In the sloping console of a laboratory machine, a 0.55 kg touch panel sits in a sunken well of sheet steel; this part carries the panel, covers the well's floor and has to be earthed. From the panel's centre, the well's flat floor offers 258 mm across and 170 mm down the slope, with an opening of 211 × 143 mm and M4 threads at ±117 mm across and ±73 mm down, while the panel has a body of 174.4 × 132.4 mm behind a front frame of 188 × 143 mm, and four clips on its sides, reaching 97 mm from the centre, whose screws press forward at ±92.7 mm across and ±45 mm down. Forty are needed a year, and panel and clips should be fitted on the bench and lift out upward for service, under no more load than fingertips.

The clips go on from behind, and the brief wants that done on the bench. A separate plate allows it: panel and clips are mounted on it outside, and the clips, 194 mm across, then pass down through the 211 mm opening.

It is laser-cut from 1.5 mm DC01. The cut-out of 175 × 133 mm leaves the panel's body 0.3 mm on each side, and the front frame hides its edge by 6.5 mm at the sides and 5 mm above and below. The clip screws press on the plate's back 5.2 mm outside the cut-out.

At 256 × 167 mm the plate leaves 1 mm at each side of the well and laps its floor by 22.5 mm at the sides and 12 mm at top and bottom. Four 4.5 mm holes take the M4 screws. It is powder-coated, but left bare under their toothed washers, which earth it.

CAD program (OpenSCAD, mm):

```openscad
// Screen plate.

$fn = 96;

clear_4 = 4.5;
sheet = 1.5;
screen_plate = [256, 167];
screen_screws = [234, 146];
screen_cut = [175, 133];
sides = [-1, 1];
eps = 0.01;

module corners(pitch) {
    for (i = sides, j = sides)
        translate([i * pitch[0] / 2, j * pitch[1] / 2])
            children();
}

module rounded_rectangle(size, radius) {
    offset(r = radius)
        square([size[0] - 2 * radius, size[1] - 2 * radius], center = true);
}

module slab(size, low, high, radius) {
    translate([0, 0, low])
        linear_extrude(height = high - low)
            rounded_rectangle(size, radius);
}

difference() {
    slab(screen_plate, -sheet, 0, 2);
    slab(screen_cut, -sheet - eps, eps, 1);
    corners(screen_screws)
        translate([0, 0, -sheet - eps])
            cylinder(d = clear_4, h = sheet + 2 * eps);
}
```
